This part sits on a drone's folding arm and locks it open. Datum: the arm's pivot; x along the arm, y toward the lock, z up, mm.

- Tube: 25 diameter, between plates 30 apart.
- Lock block at x 55: a slot along x, 6.2 high at y 20.5, narrowing outward by 10° a flank, round end centred on y 22.6.
- Lock screw along z at x 55, y 20.5: a 1.8 point with its tip at z 0, then a 90° cone from z 2. It must pull the joint tight.
- The tube's socket ends at x 34. A notch on its -y side, 9.1 wide and 3 deep, is there to set station and angle.
- Folded stops: on side arms a 6.35 post at x 42.3, y -17.0; on end arms a rubber face 34.6 from the pivot, at 20.7° to the arm.
- Half the arms carry it upside down.
- 457 N along z; outdoors; 2400 a year.

The joint must close without play, so the tongue has the slot's own 10° flanks and ends short of the slot's bottom. The flanks seat first.

The screw's hole lies 0.5 mm nearer the tube than the screw. Its cone therefore bears on one side only and pulls the wedge in. The hole is sunk from both faces, so one part serves upright and upside down.

A ring of 28.6 mm diameter leaves 0.7 mm to each plate. Its bore is 25.1 mm, which gives epoxy a thin, even film.

A tang, 9 mm wide, reaches back 19 mm and bottoms in the socket's notch. That fixes position and angle while the glue cures. Its flat, 13.8 mm from the axis, also lands on the post when a side arm is folded.

The profile, bore and tang are milled from 6061; the screw's seat is drilled in a jig.

The model, in build123d:

```python
"""Lock collar. The origin is on the tube's axis in the middle of the ring, 55 mm out from the arm's pivot."""

from collections import namedtuple
from math import cos, hypot, radians, sin, tan
from build123d import *

LEAD_IN = 0.4
ARM_D = 25
GLUE_GAP = 0.1
Grip = namedtuple("Grip", "end play slit ear_l ear_t reach screw")  # the mouth, the bore's play, the slit; the ear's length and thickness; its tip and its screw, beyond the barrel
ROOT_GRIP = Grip(34, GLUE_GAP, 1, 9, 10, 7.2, 3.7)
LOCK_ALONG, LOCK_ACROSS = 55, 20.5
COLLAR_L, COLLAR_D, COLLAR_FILLET = 10, 28.6, 2.6
TANG_W = 9
TANG_FLAT = 13.8
TANG_KEY = 3
DOVETAIL_T, DOVETAIL_ANGLE = 6.2, 10  # thickness at the screw, slope of each flank
TONGUE_END = 22
DOG_D, DOG_L, DOG_HOLE, DOG_SINK = 1.8, 2, 3.4, 1.6  # the hole meets the screw's cone where it is plain, under the thread's root
DOG_DRAW = 0.5  # the hole lies this far toward the tube: the screw's cone bears on one side and draws the wedge home, wherever within 0.3 it seats
FLIP = Rot(180, 0, 0)
SEAT_Z = DOG_L + (DOG_HOLE - DOG_D) / 2 - DOG_DRAW  # where the lock screw's cone meets the tongue's hole
TANG_L = LOCK_ALONG - COLLAR_L / 2 - ROOT_GRIP.end + TANG_KEY


def dovetail(end):
    """The wedge of tongue and slot, along +x, with a round end about x = end."""
    slope = radians(DOVETAIL_ANGLE)
    half = lambda x: DOVETAIL_T / 2 - (x - LOCK_ACROSS) * tan(slope)
    r, root = half(end) * cos(slope), ARM_D / 2 - 1
    x, y = end + r * sin(slope), r * cos(slope)
    with BuildSketch() as sketch:
        with BuildLine():
            Polyline((x, y), (root, half(root)), (root, -half(root)), (x, -y))
            ThreePointArc((x, -y), (end + r, 0), (x, y))
        make_face()
    return sketch.sketch


with BuildSketch() as face:
    Circle(COLLAR_D / 2)
    add(dovetail(TONGUE_END))
    fillet([v for v in face.vertices() if abs(hypot(v.X, v.Y) - COLLAR_D / 2) < 0.01 and v.X > 0], COLLAR_FILLET)
with BuildPart() as collar:
    extrude(Plane.YZ * face.sketch, amount=COLLAR_L / 2, both=True)
    with BuildSketch(Plane.YZ.offset(-COLLAR_L / 2)):
        Rectangle(TANG_FLAT, TANG_W, align=(Align.MAX, Align.CENTER))
        Circle(COLLAR_D / 2, mode=Mode.INTERSECT)
    extrude(amount=-TANG_L)
    with Locations(Plane.YZ.offset(COLLAR_L / 2)):
        CounterSinkHole((ARM_D + GLUE_GAP) / 2, (ARM_D + GLUE_GAP) / 2 + LEAD_IN, counter_sink_angle=90)
    with Locations(*[Pos(0, LOCK_ACROSS - DOG_DRAW) * side * Pos(0, 0, SEAT_Z + DOG_SINK) for side in (Rot(), FLIP)]):
        CounterSinkHole(DOG_HOLE / 2, DOG_HOLE / 2 + DOG_SINK, counter_sink_angle=90)

result = collar.part
```
